In our moving dinosaur the spine ends just short of the neck bearing, and a 3 mm plate on the spine's right face bridges the gap. I need its partner for the left face. The spine is 30 × 30 mm.

Datum is the shoulder axis, x forward, z up. The spine rises forward at 27 degrees and its axis ends at (−51, −4). A 26 mm shoulder sleeve crosses at the datum. The neck housing, 32 mm in diameter, leans 25 degrees forward. Its axis meets the underside of a square-set deck at (73, 36) and runs 82 mm on below it. All of these get welded to the plate.

A cable tie's M4 screw sits on the right plate at (−36, −13), and its key has to come through from the left. Sideways load is 100 N at the snout, 638 mm ahead of the datum and 312 mm above it. 40 a year.

A sideways push at the snout bends the bridge flat-wise, where a single plate is weakest. At the 9 mm hole in the gap the lever, measured along the spine's slope, is about 750 mm, so 75 N m. One 3 mm plate like this, 48 mm deep there square to the spine, or 39 mm without the hole, would see about 1270 MPa and fold. Two plates, 33 mm apart from middle to middle, carry it as push and pull: 2.3 kN each, about 19 MPa beside the 9 mm hole. So this partner needs no more than 3 mm, laser-cut in S355.

The plate overlaps the spine by about 100 mm for its welds. It widens round the 26.2 mm hole for the shoulder sleeve and ends in two straight edges. One lies under the deck. The other follows the back of the neck housing for 52 mm, with a 0.2 mm welding gap.

A 9 mm hole in line with the cable tie lets its screw and key through.

The part in CadQuery (millimetres):

```python
"""Chest gusset, drawn flat: x forward, y up, the shoulder axis at (132, 1168). The face at z = 3 lies on the spine."""

import math
import cadquery as cq

NECK_ROOT, NECK_TILT = (246, 1292), 65  # a point on the neck's axis, and the axis's rise in degrees
SHOULDER = (132, 1168)  # the shoulder axis
NECK_LEAN = math.radians(90 - NECK_TILT)
NECK_FRAME = cq.Plane(origin=(*NECK_ROOT, 0), xDir=(math.cos(NECK_LEAN), -math.sin(NECK_LEAN), 0), normal=(0, 0, 1))
TUBE = 30
PLATE = 3
WELD_GAP = 0.2
HIP_X = -340
HIP_Z = 960
HIP_BAR = 40
SPINE_SLOPE, SPINE_LENGTH = math.radians(27), 450
SPINE = cq.Plane(origin=(HIP_X + HIP_BAR / 2, HIP_Z, 0), xDir=(math.cos(SPINE_SLOPE), math.sin(SPINE_SLOPE), 0), normal=(0, 0, 1))
DECK = -97  # along the neck from its root
HOUSING = 32
SHOULDER_SLEEVE = 26
SHOULDER_R = 21  # the plate's rounded corner below the shoulder


def on_neck(u, s):
    """A point across and along the neck, as seen from the side."""
    at = NECK_FRAME.toWorldCoords((u, s, 0))
    return at.x, at.y


def by_spine(along, above):
    at = SPINE.toWorldCoords((along, above, 0))
    return at.x, at.y


def touch(point, side):
    """Where a line from a point touches the round corner at the shoulder; side is 1 or -1."""
    dx, dy = point[0] - SHOULDER[0], point[1] - SHOULDER[1]
    angle = math.atan2(dy, dx) + side * math.acos(SHOULDER_R / math.hypot(dx, dy))
    return SHOULDER[0] + SHOULDER_R * math.cos(angle), SHOULDER[1] + SHOULDER_R * math.sin(angle)


GUSSET_EDGE = -math.sqrt((HOUSING / 2) ** 2 - (TUBE / 2) ** 2) - WELD_GAP  # where a chest plate meets the neck housing
GUSSET_TOP = [on_neck(GUSSET_EDGE, DECK - 52), on_neck(GUSSET_EDGE, DECK), on_neck(-66, DECK), by_spine(440, TUBE / 2 - 4)]

heel = by_spine(350, 4 - TUBE / 2)
key_hole = by_spine(SPINE_LENGTH + 9, -15.5)  # for the screw of the loom's tie, and its key

result = (
    cq.Workplane("XY")
    .moveTo(*heel)
    .lineTo(*touch(heel, 1))
    .tangentArcPoint(touch(GUSSET_TOP[0], -1), relative=False)
    .polyline([*GUSSET_TOP, by_spine(350, TUBE / 2 - 4)], includeCurrent=True)
    .close()
    .moveTo(*SHOULDER)
    .circle((SHOULDER_SLEEVE + 0.2) / 2)
    .moveTo(*key_hole)
    .circle(9 / 2)
    .extrude(PLATE)
)
```
